The ring finger of a prosthetic hand ends in a soft, gripping tip that should look like a fingertip and that a clinic can replace by hand. It fits a metal tongue 7 mm wide, which reaches from 13.5 to 28 mm ahead of the finger's last joint. The tongue lies between 1.4 mm below and 2 mm above the joint's axis, and has notches 0.8 mm deep across both faces from 15 to 18 mm. Behind the tip the finger is 15.2 mm wide, from 3.6 mm below the axis to 5.4 mm above; its upper edges are rounded to 4 mm, its lower ones are square. The tip should end 35 to 40 mm ahead of the joint. It presses on objects with about 5 N, and meets skin, sweat and household cleaners. One a hand makes 150 a year.

Grip and give come from the material: silicone is soft, holds smooth objects and stands sweat and cleaners. Moulding gives it a closed skin that wipes clean, and a small tool is enough for this shape.

The socket is 0.1 mm smaller than the tongue above, below and at both sides, so the tip sits tight. Square barbs inside fill the two notches. They hold in use, yet stretch enough for the tip to be pulled off the tongue, and off the mould's core.

Ahead of the tongue a closed air space runs from 28 to 33.5 mm, 6.2 mm wide and 2.6 mm high. It lets the end yield round an object where solid rubber would feel hard. In front of it 4.35 mm of silicone remains.

The tip ends at 37.85 mm. It starts 15.8 mm wide and narrows to 13 mm before the rounded nose. At its start it stands slightly over the metal behind it at the sides, above and below, but the metal's square lower corners stick out 1.2 mm past its rounded section. Those edges must be rounded to 3 mm where they meet the tip. A flat on top, 11.6 mm wide and sloping 9° toward the end, reads as a nail.

The model, in CadQuery:

```python
"""Ring tip."""

import math
import cadquery as cq

TIP_START = 13.5
CORE_WIDTH, CORE_TOP, CORE_BOTTOM, CORE_NOTCH, CORE_NOTCH_DEPTH = 7, 2, -1.4, (15, 18), 0.8
CORE_END, TIP_SQUEEZE, CUSHION_STEP, CUSHION_END = 28, 0.1, 0.4, 4.5
TIP_END = 38
TIP_BASE, TIP_NOSE, TIP_DOME = (7.9, -4.2, 5.8), (6.5, -3.8, 5.2), 6.5  # half width, underside, top
NAIL_LENGTH, NAIL_WIDTH, NAIL_R, NAIL_HEIGHT, NAIL_SLOPE = 13, 11.6, 3, 4.1, 9


def evenly(rows, count):
    """Rows at even steps, on curves that pass through the given ones and never overshoot them."""
    steps = [math.hypot(b[0] - a[0], max(abs(v - u) for u, v in zip(a[1:5], b[1:5]))) for a, b in zip(rows, rows[1:])]
    rates = [[(v - u) / h for u, v in zip(a, b)] for a, b, h in zip(rows, rows[1:], steps)]
    slopes = [rates[0], *([2 * p * q / (p + q) if p * q > 0 else 0 for p, q in zip(a, b)] for a, b in zip(rates, rates[1:])), rates[-1]]
    out = []
    for i in range(count):
        s, k = i * sum(steps) / (count - 1), 0
        while k < len(steps) - 1 and s > steps[k]:
            s, k = s - steps[k], k + 1
        t, h = s / steps[k], steps[k]
        out.append([(1 + 2 * t) * (1 - t) ** 2 * a + t * (1 - t) ** 2 * h * p + t * t * (3 - 2 * t) * b + t * t * (t - 1) * h * q
                    for a, b, p, q in zip(rows[k], rows[k + 1], slopes[k], slopes[k + 1])])
    return out


def oval(x, half, bottom, top, fullness, count):
    """Points at even steps round a superellipse across x, from its bottom."""
    fine = []
    for k in range(721):
        angle = math.radians(k / 2 - 90)
        c, s = math.cos(angle), math.sin(angle)
        r = (abs(c) ** fullness + abs(s) ** fullness) ** (-1 / fullness)
        fine.append(cq.Vector(x, half * r * c, (bottom + top) / 2 + (top - bottom) / 2 * r * s))
    run = [0]
    for a, b in zip(fine, fine[1:]):
        run.append(run[-1] + (b - a).Length)
    points, i = [], 0
    for k in range(count):
        s = run[-1] * k / count
        while run[i + 1] <= s:
            i += 1
        points.append(fine[i] + (fine[i + 1] - fine[i]) * ((s - run[i]) / (run[i + 1] - run[i])))
    return points


def ring(points):
    edge = cq.Edge.makeSpline(points, periodic=True, parameters=list(range(len(points) + 1)))
    return cq.Wire.assembleEdges([edge])


def digit_body(rows, fullness, count):
    """A smooth solid along x through rows (x, half width, bottom, top)."""
    return cq.Solid.makeLoft([ring(oval(*row, fullness, 24)) for row in evenly(rows, count)])


def block(x0, x1, half, z0, z1):
    """A box between two x and two z, centred across y."""
    return cq.Workplane(origin=(x0, 0, z0)).box(x1 - x0, 2 * half, z1 - z0, centered=(False, True, False))


def tip_core(less):
    """The tongue that a fingertip is pushed onto; a square notch above and below holds the tip's barbs."""
    core = (
        block(TIP_START - 1, CORE_END, CORE_WIDTH / 2 - less, CORE_BOTTOM + less, CORE_TOP - less)
        .edges("|Y and >X").fillet(1.5)
    )
    for z0, z1 in ((CORE_TOP - CORE_NOTCH_DEPTH, CORE_TOP), (CORE_BOTTOM, CORE_BOTTOM + CORE_NOTCH_DEPTH)):
        core = core.cut(block(*CORE_NOTCH, CORE_WIDTH, z0, z1))
    return core


def tip_outside():
    half, bottom, top = TIP_NOSE
    mid = (bottom + top) / 2
    dome = [(TIP_END - TIP_DOME * (1 - (1 - f ** 2.4) ** (1 / 2.4)), half * f, mid + (bottom - mid) * f, mid + (top - mid) * f)
            for f in (0.97, 0.9, 0.75, 0.55, 0.3)]
    body = digit_body([(TIP_START, *TIP_BASE), (TIP_END - TIP_DOME, *TIP_NOSE), *dome], 2.9, 18)
    nail = (
        block(0, 2 * NAIL_LENGTH, NAIL_WIDTH / 2, 0, 5)
        .edges("|Z").fillet(NAIL_R)
        .rotate((0, 0, 0), (0, 1, 0), NAIL_SLOPE)
        .translate((TIP_END - NAIL_LENGTH, 0, NAIL_HEIGHT))
    )
    return cq.Workplane(obj=body).cut(nail)


def tip_socket():
    """A tight socket for the tongue, and an air cushion ahead of it that lets the pad give."""
    cushion = (
        block(CORE_END - 2, TIP_END - CUSHION_END, CORE_WIDTH / 2 - CUSHION_STEP,
              CORE_BOTTOM + CUSHION_STEP, CORE_TOP - CUSHION_STEP)
        .edges("|Y").fillet(1)
    )
    return tip_core(TIP_SQUEEZE).union(cushion)


result = tip_outside().cut(tip_socket())
```
